- Spreads cold from one thermoelectric cooler under six stored cat meals. Datum: the store's vertical axis; y rearward.
- Meals: 62 mm circles on a 160 mm circle, at 51.4° steps, leaving the front place empty. A 0.5 mm stainless pan lies between them and this part.
- Front place: a chute's rim, 77.6 mm across, centred at (0, -80), must pass clear.
- Centre: fixed posts stand within 31 mm radius. Chamber wall: 119 mm radius.
- Cooler: a 40 x 40 mm block presses from below at (0, 78), pulled up by M4 screws at (0, 51) and (0, 105).
- Liner: M3 screws from below at (±27.5, 62) and (±27.5, 94); support pins at (±66, -76) and (±100, 0).
- About 5 W arrives, spread evenly. No more than 5 K from the block to the farthest meal.
- Condensation; 0.5 kg of food on top. 10,000 a year.

Heat from the front meals travels about 180 mm round the ring to the cooler, so conductivity and section decide. In 6061 aluminium, 5 mm thick and 68 mm wide, each half carries 2.5 W. The drop is 2.5 x 0.18 / (2 x 167 x 0.068 x 0.005) = 4 K. At 3 mm it would be 6.6 K, over the limit.

The outline is a horseshoe. Its 112 mm outer radius and 44 mm inner radius enclose the meals, which reach from 49 to 111 mm. At the front a bay of 41 mm radius clears the chute's rim by 2.2 mm. The two meals beside it overhang the bay by only 2.6 mm. The bay's corners are rounded to 4 mm.

A flat shape with one outline can be blanked from sheet. All six screw holes are then drilled and tapped through in a jig, so nothing stands above the face under the pan. Anodising protects it from the condensate.

CAD program (CadQuery, mm):

```python
"""Cold plate."""

from math import sqrt
import cadquery as cq

PLATE_T = 5


def pair(x, y):
    return [(-x, y), (x, y)]


PITCH_R = 80
OUTLET = (0, -PITCH_R)
COOLER = (0, 78)
CLAMP_PITCH = 54
CLAMP_SCREWS = [(COOLER[0], COOLER[1] + s * CLAMP_PITCH / 2) for s in (-1, 1)]
PLATE_R, PLATE_EYE, PLATE_BAY = 112, 88, 41
PLATE_SCREWS = pair(27.5, COOLER[1] - 16) + pair(27.5, COOLER[1] + 16)


def bay_corners(r):
    """Left and right points where the outlet's bay meets a circle of radius r about the origin."""
    y = -(r**2 + PITCH_R**2 - PLATE_BAY**2) / (2 * PITCH_R)
    return pair(sqrt(r**2 - y**2), y)


def cold_plate_outline():
    """A horseshoe under all six cells; only the outlet's bay is cut away."""
    outer_left, outer_right = bay_corners(PLATE_R)
    eye_left, eye_right = bay_corners(PLATE_EYE / 2)
    return (
        cq.Workplane("XY")
        .moveTo(*outer_right)
        .threePointArc((0, PLATE_R), outer_left)
        .threePointArc((OUTLET[0] - PLATE_BAY, OUTLET[1]), eye_left)
        .threePointArc((0, PLATE_EYE / 2), eye_right)
        .threePointArc((OUTLET[0] + PLATE_BAY, OUTLET[1]), outer_right)
        .close()
    )


plate = (
    cold_plate_outline()
    .extrude(PLATE_T)
    .edges("|Z")
    .fillet(4)
    .faces(">Z")
    .workplane(origin=(0, 0, PLATE_T))
    .pushPoints(CLAMP_SCREWS)
    .hole(4)
    .faces(">Z")
    .workplane(origin=(0, 0, PLATE_T))
    .pushPoints(PLATE_SCREWS)
    .hole(3)
)

result = plate
```
